A 3 mm steel plate that carries a small gear motor, and one end of two rows of tubes, has to stand 30 mm off a maple end block so that belts can run behind it. Four of these parts hold that gap, one round each 4.8 mm tapping screw that passes through a 5.5 mm hole in the plate into the wood. Together they support about 30 N of hanging weight and the screws' clamping force. The instrument is used indoors and the motor must not work loose. Yearly need: 1,200.

The gap sets the length at 30 mm, and it must not shrink with time, or the screws lose their clamping force. That rules out a soft plastic tube, so I use mild steel.

The 5 mm bore passes the 4.8 mm screw closely and keeps the part centred on it. With a 10 mm outside diameter the wall is 2.5 mm, and the end face reaches 2.25 mm beyond the plate's 5.5 mm hole all round. The same ring of steel bears on the maple over 59 mm², which spreads the clamping force.

It is stock tube sawn square at both ends, tumbled to take off the burrs and blackened. No other feature is needed.

The part in FreeCAD (millimetres):

```python
"""Spacer."""

import FreeCAD as App
import Part
from FreeCAD import Vector

SPAN = 620
PLATE_X = -590
SPACER_D, SPACER_WALL, SPACER_L = 10, 2.5, SPAN + PLATE_X

d = SPACER_D
wall = SPACER_WALL
length = SPACER_L

outer = Part.makeCylinder(d / 2, length)
bore = Part.makeCylinder(d / 2 - wall, length)

result = outer.cut(bore)
Part.show(result)
```
